- Stiffens one upright side wall of a vacuum chamber just behind its open mouth. Two per oven, 2,000 a year.
- Datum: the wall's outer face, and y back from the cabinet's front.
- The wall is 2.5 thick. Outside, the chamber measures 305 from floor to roof, and its corners are rounded to 22.5, so the wall curves away from this part's last 22.5 at each end.
- Bars across roof and floor meet this one at the chamber's corners, in 45° joints. They stand 20 off their walls.
- Two more bars run back along the wall from y 31, 47 to 50 above and below mid-height, and end on this one.
- Room: y 11 to 36, between soft insulation and a heater. More insulation lies flat at 20 off the wall.
- Load: 1 bar on the wall, of which each bar running back brings about 1.6 kN here.
- Temperature up to 225 °C.

Because it is joined to a hot stainless wall, the post is 304 too, and it expands with the wall. Stock angle of 20 x 20 x 3, sawn to length, needs no tooling.

It stands on the toe of one leg, whose rear face at y 31 takes the ends of the bars behind. The other leg lies 20 off the wall and points forward to y 11, away from the heater. There it does the most good: counted with 60 mm of wall, the section is about 2.5 times as stiff as the upright leg alone. 

Both ends are mitred at 45°, so the post is 305 long at the wall and 345 at its outer face, and closes into a frame with the roof and floor bars. Hinged at its ends, it would see 1.6 kN x 104 mm / 1,270 mm³ = 131 MPa, too much for hot 304; a vacuum test must prove those corners.

CAD program (OpenSCAD, mm):

```openscad
// Mouth post, drawn lying down. z = 0 is the wall's outer face, and z runs away from the wall.
// Here y runs along the post from its middle, and x runs forward from the brief's y 31.

$fn = 96;

CHAMBER_H = 300;
WALL = 2.5;
LINER_H = CHAMBER_H + 2 * WALL;
ANGLE = 20;
ANGLE_T = 3;

inside = LINER_H;
eps = 0.01;

// Angle along y that stands on the toe of one leg.
module angle_bar(length) {
    rotate([90, 0, 0])
        linear_extrude(length, center = true) {
            square([ANGLE_T, ANGLE]);
            translate([0, ANGLE - ANGLE_T])
                square([ANGLE, ANGLE_T]);
        }
}

// Space between the two mitred ends, open past the bar on its other sides.
module mitre() {
    translate([-eps, 0, 0])
        rotate([90, 0, 90])
            linear_extrude(ANGLE + 2 * eps)
                polygon([
                    [-inside / 2 + eps, -eps],
                    [inside / 2 - eps, -eps],
                    [inside / 2 + ANGLE + eps, ANGLE + eps],
                    [-inside / 2 - ANGLE - eps, ANGLE + eps]
                ]);
}

intersection() {
    angle_bar(inside + 2 * ANGLE + 2);
    mitre();
}
```
